A gas spring pushes against a robot's turret through a cross pin. One block at each end of the pin holds it to the turret's bracket.

Measured from the pin's axis and the spring's centre plane:

- Bracket face: vertical, 40 mm from the pin's axis, about 50 mm wide and centred 70 mm from the plane. It has M16 threads 88 mm above and below the pin, and ends 107 mm above it.
- Pin: 35 mm, reaching 58.7 mm from the plane. It has no fastening of its own and must stay in.
- Bearing's inner ring: located by a face 14.2 mm from the plane.
- Spring's eye: reaches out to 17 mm from the plane; only a face under 64 mm across may go nearer.
- Force: 39 kN on the pin, shared by two blocks, pulling away from the bracket and up to 24° downward.
- The hall is dusty.
- 800 blocks a year.

Each block carries 39 / 2 = 19.5 kN. Two M16 screws with 103 kN of preload each hold it to the bracket with ample reserve.

I cast it in ductile iron without a core. It is symmetrical above and below the pin, so one pattern serves both ends. The foot is 28 mm thick and 212 mm tall; the body rises from it as a blunt wedge round the pin and leaves about 25 mm of iron beside the bore.

The bore is blind and 45 mm deep. Pressure is 19,500 / (35 × 45) = 12 MPa, and the closed ends trap the pin with 0.5 mm of play at each.

The main body stops 25 mm from the centre plane, clear of the eye. Only a tapered boss, about 46 mm across at its end, reaches on to locate the bearing's ring. The foot is milled first and the bore taken from it, which sets the 40 mm height. The outer face has two M10 threads and an M6, all blind, by which a puller draws the block off the pin.

The part in FreeCAD (millimetres):

```python
"""Balancer block: holds one end of the gas spring's cross pin.

The origin lies on the bracket's face, midway between the two screws, at the pin's height. +X points away from the bracket, and the pin's axis is at x = 40.
+Y points to the spring's centre plane, which is at y = 70.
"""

import math
import FreeCAD as App
import Part
from FreeCAD import Vector

STOCK = 3  # on cast faces that are machined
DRAFT = 1.5
LEAD = 0.8  # lead-in chamfer of seats, spigots and shaft ends
PITCH = {3: 0.5, 4: 0.7, 5: 0.8, 6: 1, 8: 1.25, 10: 1.5, 12: 1.75, 16: 2, 20: 2.5}
TAP_DRILL = {3: 2.5, 4: 3.3, 5: 4.2, 6: 5, 8: 6.8, 10: 8.5, 12: 10.2, 16: 14, 20: 17.5}
CLEARANCE = {3: 3.4, 4: 4.5, 5: 5.5, 6: 6.6, 8: 9, 10: 11, 12: 13.5, 16: 17.5}
COUNTERBORE = {5: 10, 6: 11, 8: 15, 10: 18, 12: 20, 16: 26}
DRILL_POINT = 118
ABOVE = STOCK + 1  # height of the cutters over the machined faces

X, Y, Z = Vector(1, 0, 0), Vector(0, 1, 0), Vector(0, 0, 1)


def turned(origin, normal, corners):
    """Revolves an outline of (radius, height) about the normal of a face."""
    points = [Vector(radius, 0, height) for radius, height in corners]
    solid = Part.Face(Part.makePolygon(points + points[:1])).revolve(Vector(0, 0, 0), Z, 360)
    return solid.transformed(App.Placement(origin, App.Rotation(Z, normal)).toMatrix())


def seat(origin, normal, diameter, depth=0, lead=0):
    """A machined round face, recess or bore."""
    if not depth:
        return Part.makeCylinder(diameter / 2, ABOVE, origin, normal)
    radius = diameter / 2
    return turned(origin, normal, [
        (0, ABOVE), (radius + lead, ABOVE), (radius + lead, 0),
        (radius, -lead), (radius, -depth), (0, -depth),
    ])


def tapped(origin, normal, size, length):
    radius, depth = TAP_DRILL[size] / 2, length + 3 * PITCH[size]
    point = radius / math.tan(math.radians(DRILL_POINT / 2))
    return turned(origin, normal, [
        (0, ABOVE), (size / 2, ABOVE), (size / 2, -length),
        (radius, -length), (radius, -depth), (0, -depth - point),
    ])


def clear(origin, normal, size, wall, sink):
    radius, wide = CLEARANCE[size] / 2, COUNTERBORE[size] / 2
    return turned(origin, normal, [
        (0, ABOVE), (wide, ABOVE), (wide, -sink),
        (radius, -sink), (radius, -wall), (0, -wall),
    ])


BRACKET_BACK = 250
PIN_X = 290
BLOCK_Y, BLOCK_WIDE, BLOCK_FOOT, BLOCK_SCREW_Z = 70, 56, 28, 88  # the first is from the spring's centre plane to the screws, the last from the pin to the screws
EYE_BEARING = (35, 72, 28)  # bore, outside and width of the sealed spherical roller bearing in the spring's eye
PIN = EYE_BEARING[0]
PIN_SHOULDER = 44
EYE_GAP = 0.2
EYE_HALF = EYE_BEARING[2] / 2 + EYE_GAP  # from the spring's centre plane to the face that locates the bearing's inner ring
BLOCK_TOP, BLOCK_ROOT, BLOCK_TIP = 106, 70, 106  # half height of the foot, where the slopes start, and where they would meet
ROOT_RADIUS, TIP_RADIUS = 3, 26
BLOCK_OUT, BLOCK_BODY, BLOCK_IN, BLOCK_BORE_DEEP = -BLOCK_WIDE / 2, 45, BLOCK_Y - EYE_HALF, 45
BLOCK_PARTING = BLOCK_OUT + 3
PIN_AXIS = PIN_X - BRACKET_BACK


def block_side(y, inset=0):
    """The block's outline at y, with all its sides moved inwards by the inset."""
    slope = Vector(BLOCK_ROOT, 0, BLOCK_TIP - BLOCK_FOOT).normalize()  # normal of the upper slope
    back, foot, top = -STOCK + inset, BLOCK_FOOT - inset, BLOCK_TOP - inset

    root = Vector(BLOCK_FOOT + ROOT_RADIUS, y, BLOCK_ROOT + ROOT_RADIUS * (1 - slope.x) / slope.z)
    root_radius = ROOT_RADIUS + inset
    root_start = root - X * root_radius
    root_middle = root - (X + slope).normalize() * root_radius
    root_end = root - slope * root_radius

    tip = Vector(BLOCK_TIP - TIP_RADIUS / slope.x, y, 0)
    tip_radius = TIP_RADIUS - inset
    tip_start = tip + slope * tip_radius
    tip_middle = tip + X * tip_radius

    def below(point):
        return Vector(point.x, point.y, -point.z)

    back_top, foot_top = Vector(back, y, top), Vector(foot, y, top)
    curves = [
        Part.LineSegment(back_top, foot_top),
        Part.LineSegment(foot_top, root_start),
        Part.Arc(root_start, root_middle, root_end),
        Part.LineSegment(root_end, tip_start),
        Part.Arc(tip_start, tip_middle, below(tip_start)),
        Part.LineSegment(below(tip_start), below(root_end)),
        Part.Arc(below(root_end), below(root_middle), below(root_start)),
        Part.LineSegment(below(root_start), below(foot_top)),
        Part.LineSegment(below(foot_top), below(back_top)),
        Part.LineSegment(below(back_top), back_top),
    ]
    return Part.Wire([curve.toShape() for curve in curves])


def drafted(end, taper):
    """The casting from its parting plane to an end, with draft on its sides."""
    inset = abs(end - BLOCK_PARTING) * math.tan(math.radians(taper))
    return Part.makeLoft([block_side(BLOCK_PARTING), block_side(end, inset)], True, True)


def block_casting():
    pillow = drafted(BLOCK_BODY, DRAFT).fuse(drafted(BLOCK_OUT, 15))
    boss = Part.makeCone(
        PIN_SHOULDER / 2 + 5, PIN_SHOULDER / 2, BLOCK_IN + STOCK - BLOCK_BODY + 1,
        Vector(PIN_AXIS, BLOCK_BODY - 1, 0), Y,
    )
    pillow = pillow.fuse(boss).removeSplitter()
    # Rounds the corner where the boss meets the rest
    centre = Vector(PIN_AXIS, BLOCK_BODY, 0)
    corner = [
        e for e in pillow.Edges
        if isinstance(e.Curve, Part.Circle) and e.Curve.Center.distanceToPoint(centre) < 0.01
    ]
    return pillow.makeFillet(3, corner)


eye = Vector(PIN_AXIS, BLOCK_IN, 0)
BLOCK_CUTS = {
    "foot": [Part.makeBox(ABOVE, 96, 230, Vector(-ABOVE, (BLOCK_OUT + BLOCK_BODY) / 2 - 48, -115))],
    "eye face": [seat(eye, Y, 56)],
    "pin bore": [seat(eye, Y, PIN, BLOCK_BORE_DEEP, LEAD)],
    "screw holes": [clear(Vector(BLOCK_FOOT, 0, z), X, 16, BLOCK_FOOT + 1, sink=2) for z in (-BLOCK_SCREW_Z, BLOCK_SCREW_Z)],
    "jacking threads": [tapped(Vector(PIN_AXIS, BLOCK_OUT, z), -Y, 10, 16) for z in (-20, 20)],  # blind, for a puller
    "centre thread": [tapped(Vector(PIN_AXIS, BLOCK_OUT, 0), -Y, 6, 12)],
}

pillow = block_casting()
for cutters in BLOCK_CUTS.values():
    for cutter in cutters:
        pillow = pillow.cut(cutter)

result = pillow.removeSplitter()
Part.show(result)
```
